Under a quadcopter's frame hangs an open bay. This piece is its floor and carries a downward-looking sensor.
- Datum: the centre of the bay, x toward the tail.
- It hangs on four posts, tapped M3, at x = ±53 and y = ±50 mm.
- The sensor bar, 43 g, hangs below it on two M3 screws at x = 18, y = ±15 mm.
- On some flights a 0.2 kg instrument rides on top at x = 18, y = 0.
- Landings reach 5.5 g.
- Aim for less than 25 g, and leave the bay open to view and to fingers from below.
- 12 a year.

Every load meets at x = 18, so the piece can be a frame with one crossbar there. I cut it from 1.2 mm 6061 sheet by laser, 116 x 110 mm, which leaves 5 mm from each post hole's centre to the edge.

Two windows, 56 x 88 and 20 x 88 mm, leave a crossbar 20 mm wide with the sensor's holes on its centre line. At 5.5 g the instrument pushes with 10.8 N at mid-span and the bar pulls with 1.2 N at each screw. Between post lines 100 mm apart that makes 10.8 x 100 / 4 + 1.2 x 35 = 312 N mm, or 65 MPa over 4.8 mm³. The sections beside the holes and the 11 mm end strips see about 58 MPa. 6061 yields near 276 MPa.

The windows bring the weight to about 20 g and open the bay from below. Their corners have 8 mm radii. The sheet stays flat and is tumbled to take off the cut edges.

The model, in CadQuery:

```python
"""Belly plate."""

import cadquery as cq

PLATE_T = 1.2
M3_CLEAR = 3.4
BELLY_POSTS = [(x, y) for x in (-53, 53) for y in (-50, 50)]
BELLY_PLATE = (116, 110)
BELLY_BAR_X = 18
BAR_SCREW = 15
BELLY_BAR_SCREWS = [(BELLY_BAR_X, y) for y in (-BAR_SCREW, BAR_SCREW)]

plate = cq.Workplane("XY").rect(*BELLY_PLATE).extrude(PLATE_T).edges("|Z").fillet(5)

# windows
for x, width in ((-20, 56), (38, 20)):
    window = (
        cq.Workplane("XY")
        .center(x, 0)
        .rect(width, 88)
        .extrude(PLATE_T)
        .edges("|Z")
        .fillet(8)
    )
    plate = plate.cut(window)

screw_holes = (
    cq.Workplane("XY")
    .pushPoints(BELLY_POSTS + BELLY_BAR_SCREWS)
    .circle(M3_CLEAR / 2)
    .extrude(PLATE_T)
)

result = plate.cut(screw_holes)
```
